- Link between a welding robot's shoulder (J2) and elbow (J3), mounted on one side of both. 300 a year.
- Datum: J2's output face on its axis; x toward J3, z outward. J3's output face lies in the same plane, 790 mm away, with parallel axis.
- J2 output: 144 mm pilot, twelve M12 on 110 mm. J3 output: 118 mm pilot, nine M10 on 86 mm.
- The joint housings turn behind these faces, up to z −9.
- Two cables, 13 and 10 mm, run from J2's outer side to J3's, shielded from spatter. Covers close both ends: six M5 on 188 and on 136 mm.
- Two clips with M8 screws hold the welding leads outside, at x 260 and 560.
- An earth lead comes in at J2's outer side and ends on an M5 screw inside, 28 mm from the axis.
- Each reducer is filled with grease through the arm, by an M10 plug on the joint's axis.
- To set the zeros, a 6 mm pin reaches from each housing into the arm, on the line between the axes: 130 mm from J2 and 104 mm from J3.
- Torque at J2: 2,500 N m peak.
- Stop buffers press on the edges: 70 kN about 90 or 130 mm from J2, 35 kN about 50 or 110 mm from J3.

A closed box resists bending and twist best for its weight and hides the cables too, so the arm is a hollow casting. Ductile iron brings stiffness and tolerates a knock on the stops.

Near mid-length the box is 146 × 81 mm with 7 mm walls. The drive's full 2,500 N m gives about 26 N/mm² there. An overrun onto J2's stops brings more, up to 70 kN × 0.13 m = 9.1 kN m: at most about 95 N/mm², still well below the 250 N/mm² at which common ductile iron (400 grade) yields. The edges under the buffers are the doubtful place and need a proof test.

Each hub has a floor 24.5 mm thick, spot-faced to 22 mm under the screws. At J2, twelve M12 screws hold 12 × 65 kN × 0.12 × 0.055 m ≈ 5.1 kN m by friction. The pilots sink 7 mm over the outputs, which leaves 2 mm to the turning housings.

The hubs open outward by 168 and 118 mm. These mouths carry the sand core, let a key reach every output screw, and become the cables' way in and out.

The part in build123d (millimetres):

```python
"""Upper arm. Here z points toward the joint housings, against the brief's z, and the output faces lie at z = -54."""

import functools
import math
from bisect import bisect
from dataclasses import dataclass
from itertools import accumulate
from types import SimpleNamespace as Sizes
from build123d import *

EAST = (1, 0, 0)
WEST = (-1, 0, 0)
LEFT = (0, 1, 0)
UP = (0, 0, 1)
DOWN = (0, 0, -1)
HERE, FLIP, CENTRE = Location(), Rot(180, 0, 0), [(0, 0)]
PITCH = {3: 0.5, 4: 0.7, 5: 0.8, 6: 1, 8: 1.25, 10: 1.5, 12: 1.75, 16: 2}
CLEAR = {3: 3.4, 4: 4.5, 5: 5.5, 6: 6.6, 8: 9, 10: 11, 12: 13.5, 16: 18}
DRAFT = 1.5
STOCK = 3
LEAD_IN = 0.5
PLAY = 0.04
DRILL_POINT = 140


def on(point, out, turn=0):
    """A frame at the point, with its z along out."""
    return Location(Plane(point, x_dir=LEFT if out[0] else EAST, z_dir=out)) * Rot(0, 0, turn)


def lift(z):
    return Pos(0, 0, z)


def polar(radius, angle):
    return radius * math.cos(math.radians(angle)), radius * math.sin(math.radians(angle))


def circle(across, count, start=0):
    return [polar(across / 2, start + 360 * k / count) for k in range(count)]


def corners_of(width, height, x=0, y=0):
    return [(x + i * width / 2, y + j * height / 2) for i, j in ((-1, -1), (1, -1), (1, 1), (-1, 1))]


def outline(corners, inset=0.0):
    """A face with straight sides through (x, y) or (x, y, radius), anticlockwise, drawn in by inset."""
    points, turns = [Vector(*c[:2]) for c in corners], []
    for k, corner in enumerate(corners):
        a, b = (points[k] - points[k - 1]).normalized(), (points[(k + 1) % len(points)] - points[k]).normalized()
        turn = math.atan2(a.cross(b).Z, a.dot(b))
        inward = Vector(-(a + b).Y, (a + b).X).normalized()
        point = points[k] + inward * (inset / math.cos(turn / 2))
        radius = max(corner[2] - math.copysign(1, turn) * inset, 1) if len(corner) > 2 else 0
        run = radius * math.tan(abs(turn) / 2)
        turns.append((point - a * run, point + inward * math.copysign(radius / math.cos(turn / 2) - radius, turn), point + b * run))
    edges = []
    for k, (start, middle, end) in enumerate(turns):
        if (start - turns[k - 1][2]).length > 1e-6:
            edges.append(Edge.make_line(turns[k - 1][2], start))
        if (end - start).length > 1e-6:
            edges.append(Edge.make_three_point_arc(start, middle, end))
    return Face(Wire(edges))


def rounded(width, height, radius, x=0, y=0):
    return [(*p, radius) for p in corners_of(width, height, x, y)]


def half(corners):
    """The half section (radius, z) of a round body."""
    return Plane.XZ * outline(corners)


def lathed(corners, place=HERE):
    return Solid.revolve(half(corners), 360, Axis.Z).moved(place)


def rod(across, start, end, place=HERE):
    return Solid.make_cylinder(across / 2, end - start, Plane((0, 0, start))).moved(place)


def drafted(corners, height, edge=0, at=Plane.XY, draft=DRAFT, inset=0.0):
    """A body that narrows from its parting plane, with its far edge rounded."""
    narrower = inset + abs(height) * math.tan(math.radians(draft))
    solid = Solid.make_loft([outline(corners, inset).outer_wire(), outline(corners, narrower).outer_wire().moved(lift(height))], ruled=True)
    if edge:
        solid = solid.fillet(edge, solid.faces().sort_by(Axis.Z)[-1 if height > 0 else 0].edges())
    return solid.moved(Location(at))


def cross_section(x, y0, y1, z0, z1, power, mid):
    """A full, rounded outline across x, widest at the height mid, with draft above and below."""
    y, reach, edges = (y0 + y1) / 2, (y1 - y0) / 2, []
    for high in (z1 - mid, z0 - mid):
        lean = math.tan(math.radians(DRAFT)) * abs(high)
        turns = [k * math.pi / 400 for k in range(401)]
        rise = [abs(math.sin(t)) ** (2 / power) if 0 < k < 400 else 0 for k, t in enumerate(turns)]
        fine = [Vector(x, y + (reach - lean * r) * math.copysign(abs(math.cos(t)) ** (2 / power), math.cos(t)), mid + high * r) for t, r in zip(turns, rise)]
        run = [0, *accumulate((b - a).length for a, b in zip(fine, fine[1:]))]
        spots = [(bisect(run, s := run[-1] * k / 12) - 1, s) for k in range(1, 12)]
        points = [fine[0], *(fine[i] + (fine[i + 1] - fine[i]) * ((s - run[i]) / (run[i + 1] - run[i])) for i, s in spots), fine[-1]]
        ways = [Vector(0, -lean, way * high).normalized() * (run[-1] / 12) for way in (1, -1)]
        edges.append(Edge.make_spline(points, ways, parameters=list(range(13)), scale=False))
    return Wire(edges)


def even(rows, count=14):
    """Rows at even steps of x, on curves that pass through the given ones and never overshoot them."""
    rates = [[(v - u) / (b[0] - a[0]) for u, v in zip(a, b)] for a, b in zip(rows, rows[1:])]
    slopes = [rates[0], *([2 * p * q / (p + q) if p * q > 0 else 0 for p, q in zip(a, b)] for a, b in zip(rates, rates[1:])), rates[-1]]
    out = []
    for i in range(count):
        x = rows[0][0] + (rows[-1][0] - rows[0][0]) * i / (count - 1)
        k = min(bisect([r[0] for r in rows], x), len(rows) - 1) - 1
        h = rows[k + 1][0] - rows[k][0]
        t = (x - rows[k][0]) / h
        out.append([(1 + 2 * t) * (1 - t) ** 2 * a + t * (1 - t) ** 2 * h * p + t * t * (3 - 2 * t) * b + t * t * (t - 1) * h * q for a, b, p, q in zip(rows[k], rows[k + 1], slopes[k], slopes[k + 1])])
    return out


def body(rows, wall=0.0, mid=0, at=Plane.XY):
    """A smooth solid along x through rows (x, y0, y1, z0, z1, fullness); with wall, the room inside it."""
    rows = even(rows)
    near = [(rows[max(k - 1, 0)], rows[min(k + 1, len(rows) - 1)]) for k in range(len(rows))]
    inner = [[r[0], *(r[i] + wall * math.hypot(1, (b[i] - a[i]) / (b[0] - a[0])) * (1 if i % 2 else -1) for i in range(1, 5)), r[5]] for r, (a, b) in zip(rows, near)]
    return Solid.make_loft([at * cross_section(*r, mid) for r in inner])


@dataclass
class Holes:
    """Drilled, tapped, reamed, bored or flat-bottomed holes; over is the metal that may stand above the face, beyond is how far the drill goes past a thread."""
    face: Location
    spots: list
    d: float
    depth: float
    kind: str = "drill"
    through: bool = False
    over: float = 0.5
    fine: float = 0
    beyond: float = 0

    @property
    def pitch(self):
        return (self.fine or PITCH[self.d]) if self.kind == "tap" else 0

    @property
    def drill(self):
        return round(round((self.d - (0.2 if self.kind == "ream" else self.pitch)) * 20) / 20, 2)

    @property
    def drilled(self):
        return self.depth + (0 if self.through else 1 if self.kind == "ream" else self.beyond or 3 * self.pitch)

    @property
    def point(self):
        return 0 if self.kind in ("flat", "bore") else self.drill / 2 / math.tan(math.radians(DRILL_POINT / 2))

    def seats(self, height=0):
        return [self.face * Pos(x, y, height) for x, y in self.spots]

    def solids(self):
        if self.through or not self.point:
            return [rod(self.d, -self.depth - 0.5 * self.through, self.over, place) for place in self.seats()]
        step = [(self.drill / 2, -self.depth), (self.d / 2, -self.depth)] if self.drilled > self.depth else []
        shape = [(0, -self.drilled - self.point), (self.drill / 2, -self.drilled), *step, (self.d / 2, self.over), (0, self.over)]
        return [lathed(shape, place) for place in self.seats()]

    def threads(self):
        return [{"male": False, "d": self.d, "pitch": self.pitch, "from": list(a.position), "to": list(b.position)} for a, b in zip(self.seats(), self.seats(-self.depth))]


def tapped(face, spots, d, depth, **more):
    return Holes(face, spots, d, depth, "tap", **more)


def passing(face, spots, thread, depth, **more):
    return Holes(face, spots, CLEAR[thread], depth, through=True, **more)


def spot_faced(floor, spots, d, over):
    return Holes(floor, spots, d, 0, "flat", over=over)


@dataclass
class Recess:
    """A round seat; cored is the hole that is there before, and a fit has a lead-in of (length, angle to the axis)."""
    face: Location
    d: float
    depth: float
    cored: float = 0
    over: float = 0.5
    fit: bool = False
    lead: tuple = (LEAD_IN, 45)

    @property
    def mouth(self):
        return self.d / 2 + self.lead[0] * math.tan(math.radians(self.lead[1]))

    def solids(self):
        r = self.d / 2
        mouth = [(r, -self.lead[0]), (self.mouth, 0), (self.mouth, self.over)] if self.fit else [(r, self.over)]
        return [lathed([(0, -self.depth), (r, -self.depth), *mouth, (0, self.over)], self.face)]


@dataclass
class Flat:
    """A milled face that is open all round."""
    face: Location
    width: float
    height: float
    over: float = STOCK

    def solids(self):
        return [Solid.extrude(outline(corners_of(self.width, self.height)), (0, 0, self.over + 0.5)).moved(self.face)]


def machine(*groups):
    """Cuts features out of the piece that is being built."""
    for group in groups:
        machine(*group) if isinstance(group, list) else add(group.solids(), mode=Mode.SUBTRACT)


UPPER_ARM = 790
RV_100C = Sizes(ratio=36.75, pilot=(210, 28), flange=(250, 22), neck=36, case=(10, 12, 233), output=(198, 45), screws=(12, 8, 140), bore=73, seal=100, play=0.08, grams=(5000, 13300, 1100))
RV_100N = Sizes(ratio=121, pilot=(160, 30), flange=(189, 20), neck=33, case=(8, 16, 175), output=(144, 42), screws=(12, 12, 110), bore=37, seal=70, play=PLAY, grams=(3400, 7900, 500))
RV_42N = Sizes(ratio=105, pilot=(135, 28), flange=(159, 18), neck=33, case=(6, 16, 147), output=(118, 42), screws=(10, 9, 86), bore=37, seal=58, play=PLAY, grams=(2300, 3800, 500))
for rv in (RV_100C, RV_100N, RV_42N):
    rv.holes = passing(lift(rv.flange[1]), circle(rv.case[2], rv.case[1]), rv.case[0], rv.flange[1])
    rv.taps = tapped(lift(rv.output[1]), circle(rv.screws[2], rv.screws[1]), rv.screws[0], 22)
HOUSING = Sizes(face=45, seat=-12, wall=24)  # z of the shoulder's and the elbow's faces; the one toward the arm is at -45
ZERO_PIN = 130
ARM = Sizes(mid=-98, face=-47, pad=-76, wall=7, cover=3, way=44, clamps=(260, 560), clamp_y=-28, clamp_seat=-147)
ARM_ROWS = [(30, -101, 99, -144, -54, 4.5), (80, -104, 81, -144, -56, 4.5), (131, -105, 69, -144, -58, 4.5), (196, -108, 57, -143, -60, 4.5), (264, -109, 49, -143, -61, 4.5), (332, -108, 44, -142, -61, 4.5),
            (420, -103, 43, -141, -60, 4.5), (520, -99, 46, -139, -58, 4.5), (630, -92, 49, -135, -55, 4.5), (705, -88, 56, -132, -53, 4.5), (770, -77, 72, -130, -53, 4.5)]
J2_HUB = Sizes(x=0, r=112, outer=-150, mouth=168, screws=circle(188, 6, 30), cover=204, reducer=RV_100N)
J3_HUB = Sizes(x=UPPER_ARM, r=84, outer=-137, mouth=118, screws=circle(136, 6, 30), cover=150, reducer=RV_42N)
OUTPUT_FACE, J3_ZERO_PIN, SCREW_SEAT = HOUSING.seat - RV_100N.output[1], 104, 20
for hub in (J2_HUB, J3_HUB):
    hub.inner, hub.top, hub.pad = on((hub.x, 0, ARM.face), UP), on((hub.x, 0, hub.outer), DOWN), on((hub.x, 0, ARM.pad), DOWN)
    hub.holes = passing(Pos(hub.x, 0, OUTPUT_FACE), circle(hub.reducer.screws[2], hub.reducer.screws[1]), hub.reducer.screws[0], OUTPUT_FACE - ARM.pad + STOCK)
    hub.seats = spot_faced(hub.pad, hub.holes.spots, SCREW_SEAT, 3)
    hub.taps, hub.grease = tapped(hub.top, hub.screws, 5, 9), tapped(hub.pad, CENTRE, 10, OUTPUT_FACE - ARM.pad, through=True)
CLAMP_TAPS = tapped(on((0, ARM.clamp_y, ARM.clamp_seat), DOWN), [(x, 0) for x in ARM.clamps], 8, 12)
CLAMP_SEATS = spot_faced(CLAMP_TAPS.face, CLAMP_TAPS.spots, 33, 3)
ARM_INNER = [f for h in (J2_HUB, J3_HUB) for f in (Flat(h.inner, 2 * h.r, 2 * h.r), Recess(h.inner, h.reducer.output[0], ARM.face - OUTPUT_FACE, fit=True), h.holes)]
ARM_GATE = Flat(on((1 - J2_HUB.r, 0, ARM.mid + 13), WEST), 34, 58)  # where the runner was
ARM_INNER += [Holes(lift(ARM.face - 2), [(ZERO_PIN, 0), (UPPER_ARM - J3_ZERO_PIN, 0)], 6, 7), ARM_GATE]
ARM_OUTER = [f for h in (J2_HUB, J3_HUB) for f in (Flat(h.top, 2 * h.r, 2 * h.r), h.seats, spot_faced(h.pad, CENTRE, SCREW_SEAT, 3), h.grease, h.taps)]
ARM_EARTH = tapped(J2_HUB.pad, [(-28, 0)], 5, 10)
ARM_OUTER += [CLAMP_SEATS, CLAMP_TAPS, spot_faced(ARM_EARTH.face, ARM_EARTH.spots, SCREW_SEAT, 3), ARM_EARTH]


def blend(solid, radius, pick=lambda edge: True):
    """Joins a solid to the piece that is being built, with a fillet where they meet."""
    add(solid)
    fillet(edges(Select.NEW).filter_by(pick), radius)


def boss(across, height, place, foot=0):
    """A drafted boss with a rounded edge, across wide at its top."""
    r = across / 2
    return lathed([(0, foot), (r + (height - foot) * math.tan(math.radians(2)), foot), (r, height, 2), (0, height)], place)


@functools.cache
def upper_arm_skin():
    with BuildPart() as part:
        add(body(ARM_ROWS, mid=ARM.mid))
        for hub in (J2_HUB, J3_HUB):
            drum = lathed([(0, hub.outer - STOCK), (hub.r - 1.5, hub.outer - STOCK, 9), (hub.r, ARM.mid - 1), (hub.r - 1.5, ARM.face + STOCK, 6), (0, ARM.face + STOCK)], Pos(hub.x, 0, 0))
            flats = corners_of(3 * hub.r, 2 * hub.r - 3, hub.x)  # for the vises
            blend(drum & drafted(flats, 60, at=Plane.XY.offset(ARM.mid), draft=1.2).fuse(drafted(flats, -60, at=Plane.XY.offset(ARM.mid), draft=1.2)), 12)
        ridge = [(100, 28, -49.5), (200, 18, -55), (310, 5, -61.5)]  # (x, y where the foot ends, crest) of the rib on the inner face
        loft([Plane.YZ.offset(x) * outline([(-16, -65), (wide, -65), (-6, crest), (-11, crest)]) for x, wide, crest in ridge], ruled=True)
        for x in (ZERO_PIN - 8, UPPER_ARM - J3_ZERO_PIN + 8):  # zero marks
            add(drafted(rounded(38, 24, 4, x, 2), 14, 0, Plane.XY.offset(ARM.face - 16), 5))
        add([boss(30, 2, place, -10) for place in CLAMP_TAPS.seats()])
    return part.part


@functools.cache
def upper_arm_core():
    with BuildPart() as part:
        add(body(ARM_ROWS[1:-1], ARM.wall, ARM.mid))
        for hub in (J2_HUB, J3_HUB):
            add([rod(2 * hub.r - 6, low, high, Pos(hub.x, 0, 0)) for low, high in ((ARM.pad - 8, 0), (-200, hub.outer + 19))], mode=Mode.SUBTRACT)
        for hub, way in ((J2_HUB, 1), (J3_HUB, -1)):
            mouth, top = hub.mouth / 2, hub.outer - STOCK
            add(lathed([(0, top - 25), (mouth - 2, top - 25), (mouth, top), (mouth, hub.outer + 15), (hub.r - 9, hub.outer + 15, 4), (hub.r - 9, ARM.pad - 2.5, 8), (0, ARM.pad - 2.5)], Pos(hub.x, 0, 0) * Rot(0, 0, 90)))
            extrude(Plane.YZ.offset(hub.x) * outline(rounded(90, 32, 12, -14, (hub.outer + ARM.pad) / 2 + 4)), way * (hub.r + 20))
        add([boss(22, 20, place * FLIP) for place in CLAMP_TAPS.seats()], mode=Mode.SUBTRACT)
    return part.part


with BuildPart() as part:
    add(upper_arm_skin())
    add(upper_arm_core(), mode=Mode.SUBTRACT)
    machine(ARM_INNER, ARM_OUTER)

result = part.part
```
